Eight M3 socket screws on a 19 mm circle, pulling about 4 kN each, hold the hub of a thin flexing cup to the output flange of a reducer. We need 3,000 rings a year to spread that load over the hub. From the hub's top face as datum: the hub is 24.4 mm across, and outside it a diaphragm at most 0.3 mm thick bends with every turn of the input. A 10.995 mm boss rises 1.7 mm and centres the ring. Above the boss the ring must seat a customer's bearing, 11 mm outside and 3 mm wide. An oval cam turns 5.7 mm above the datum, and nothing may touch it. The screws are 10 mm long and should reach 5.9 mm into the flange, through the 2.4 mm hub. Everything is greased.

The screw length settles the section under the heads: 10 − 5.9 − 2.4 = 1.7 mm. With 3 mm counterbores that sink the heads flush, the ring is 4.7 mm high and stays 1.0 mm clear of the cam. The same height gives the bearing its 3 mm seat above the boss, in one straight 11 mm bore.

The 6 mm counterbores reach out to a 25 mm circle, so a ring no wider than the hub would be cut open. I make it 27.2 mm across, which leaves 1.1 mm of wall. That overhangs the diaphragm, so the lower edge has a 1.6 mm radius. The flat face then ends at 24 mm, inside the hub's rim, and the diaphragm is free to bend beside it.

C45 is strong enough for a static clamp load and needs no hardening. The ring is turned from bar, counterbored, and tumbled to take off burrs that could get into the grease.

The model, in FreeCAD:

```python
"""Clamp ring."""

import math

import FreeCAD as App
import Part
from FreeCAD import Vector

EDGE = 0.3  # chamfer on rims, pilots and seats
CENTRE_D = 11
CUP_SCREW_CIRCLE = 19
CUP_SCREWS = 8
CUP_SCREW_HOLE = 3.2
CLAMP_D, CLAMP_H, CLAMP_NOSE = 27.2, 4.7, 1.6  # its flat face ends inside the hub's rim
CLAMP_SINK_D, CLAMP_SINK_H = 6, 3


def circles(shape, diameter):
    """The circular edges of that diameter, from the lowest up."""
    found = [
        e for e in shape.Edges
        if isinstance(e.Curve, Part.Circle) and abs(e.Curve.Radius - diameter / 2) < 1e-4
    ]
    return sorted(found, key=lambda e: e.Curve.Center.z)


ring = Part.makeCylinder(CLAMP_D / 2, CLAMP_H)
# above the boss it is a seat for the host's open 685 bearing, 5 x 11 x 3
ring = ring.cut(Part.makeCylinder(CENTRE_D / 2, CLAMP_H))
bore = circles(ring, CENTRE_D)
top = circles(ring, CLAMP_D)[-1]
ring = ring.makeChamfer(EDGE, [*bore, top])
nose = circles(ring, CLAMP_D)[0]
ring = ring.makeFillet(CLAMP_NOSE, [nose])  # the diaphragm flexes beside this edge

for i in range(CUP_SCREWS):
    angle = 2 * math.pi * i / CUP_SCREWS
    x = CUP_SCREW_CIRCLE / 2 * math.cos(angle)
    y = CUP_SCREW_CIRCLE / 2 * math.sin(angle)
    ring = ring.cut(Part.makeCylinder(CUP_SCREW_HOLE / 2, CLAMP_H, Vector(x, y, 0)))
    ring = ring.cut(
        Part.makeCylinder(CLAMP_SINK_D / 2, CLAMP_SINK_H, Vector(x, y, CLAMP_H - CLAMP_SINK_H))
    )

result = ring
Part.show(result)
```
